A glass code disc has to turn with the rear end of a servo motor's shaft, at up to 3,000 rpm. Design what carries it.

Measure from the rear shield's outer face. The shaft's stub is 7.99 mm across and ends at 11. It has a flat on top, 0.5 deep and 7 long, centred at 5.5. The disc is 38 mm across with a 12 mm hole, 1 thick, and its front belongs at 9. The fitter must be able to shift it along the shaft to set the reading gap, then lock it, with a key from above. The disc's track, not its hole, is centred on the axis before the glue sets. A ring magnet, 18 x 12 x 1 and magnetised across, is glued behind the disc, and its field must not be short-circuited. A bracket leaves a 20 mm hole round the shaft. We build 20,000 motors a year.

Run-out of the disc becomes an error in angle, so the disc's seat, its pilot and the bore are turned in one chucking. Aluminium 6061 suits, because a steel hub inside the ring magnet would short its field.

The hub is 18 mm across, which clears the bracket's hole by 1 mm all round, and 11 long. Its 8 mm bore slides on the stub, so the gap can be set; a chamfer at the front helps it on.

The disc rests on a shoulder at 9. Its pilot is 11.9 in a 12 mm hole: that 0.1 mm lets the track be centred while the glue is wet. The pilot runs on to 11 and places the magnet too.

One M3 hole enters from the top at 5.5, over the middle of the flat. The wall is 5 mm there, so a 5 mm set screw bears on the flat and ends below the hub's surface.

CAD program (build123d, mm):

```python
"""Encoder hub."""

from build123d import *

LEAD_IN = 0.5
STUB_D = 8
ENCODER_HUB_D = 18
ENCODER_HUB_L = 11
DISC_SEAT = 9
DISC_PILOT_D = 11.9
SET_SCREW_Z = 5.5


def revolved(profile):
    """A solid of revolution about z from (diameter, z) points."""
    with BuildPart() as part:
        with BuildSketch(Plane.XZ):
            Polygon(*[(d / 2, z) for d, z in profile], align=None)
        revolve(axis=Axis.Z)
    return part.part


ENCODER_HUB_PROFILE = [(ENCODER_HUB_D, 0), (ENCODER_HUB_D, DISC_SEAT), (DISC_PILOT_D, DISC_SEAT), (DISC_PILOT_D, ENCODER_HUB_L - 0.3), (DISC_PILOT_D - 0.6, ENCODER_HUB_L)]

with BuildPart() as part:
    add(revolved([*ENCODER_HUB_PROFILE, (STUB_D, ENCODER_HUB_L), (STUB_D, LEAD_IN), (STUB_D + 2 * LEAD_IN, 0)]))
    with BuildSketch(Plane.XZ), Locations((0, SET_SCREW_Z)):
        Circle(1.5)
    extrude(amount=-ENCODER_HUB_D, mode=Mode.SUBTRACT)

result = part.part
```
